Cables, air hoses and oil tubes run all over a punch press, and they need fixed places where cable ties can hold them, with motor cables, signals and hoses kept apart. One type of support should serve everywhere: at some places it stands out from a flat steel wall, with 240 mm free before the cover frames, or up from the frame's top plate, with 148 mm free under the roof, and at others it bridges the 400 mm between the frame's two side plates. Each must take up to five bundles of about 22 mm side by side, and hold them against the shaking of 250 strokes a minute; with 24 on a machine, that comes to 1440 a year.

One shape for all 24 places keeps 1440 a year simple to cut and store. The longest need sets the length: 400 mm bridges the side plates and is welded at both ends. Elsewhere the same piece is welded to a single wall or plate along one long side.

It is a flat strip of 4 mm S235, laser cut with all its slots in one go, and painted after welding. Nothing is bent or tapped.

Five lanes lie 22 mm apart, which makes the strip 130 mm wide, well within the 240 mm. Under the roof it leaves 18 mm of the 148 mm, so the strip can't take a sixth lane. Six rows of slots border the lanes, so a tie goes down on one side of a bundle and up on the other, and each bundle can be tied or released alone.

The slots are 24 x 8 mm and come at three places along the strip, 170 mm apart. A bundle can be held at both ends of a rail, so it cannot swing about a single tie.

The part in CadQuery (millimetres):

```python
"""Tie rail."""

import cadquery as cq

WEB_IN = 200
LANE_PITCH = 22
TIE_L, TIE_T, LANES, LANE_EDGE, TIE_SLOT, TIE_END = 2 * WEB_IN, 4, 5, 21, (24, 8), 30
TIE_XS = [TIE_END, TIE_L / 2, TIE_L - TIE_END]

width = 2 * LANE_EDGE + LANE_PITCH * (LANES - 1)
slots = [(x, width / 2 + LANE_PITCH * (i - LANES / 2)) for x in TIE_XS for i in range(LANES + 1)]

result = (
    cq.Workplane("XY")
    .rect(TIE_L, width, centered=False)
    .extrude(-TIE_T)
    .pushPoints(slots)
    .slot2D(*TIE_SLOT)
    .cutThruAll()
)
```
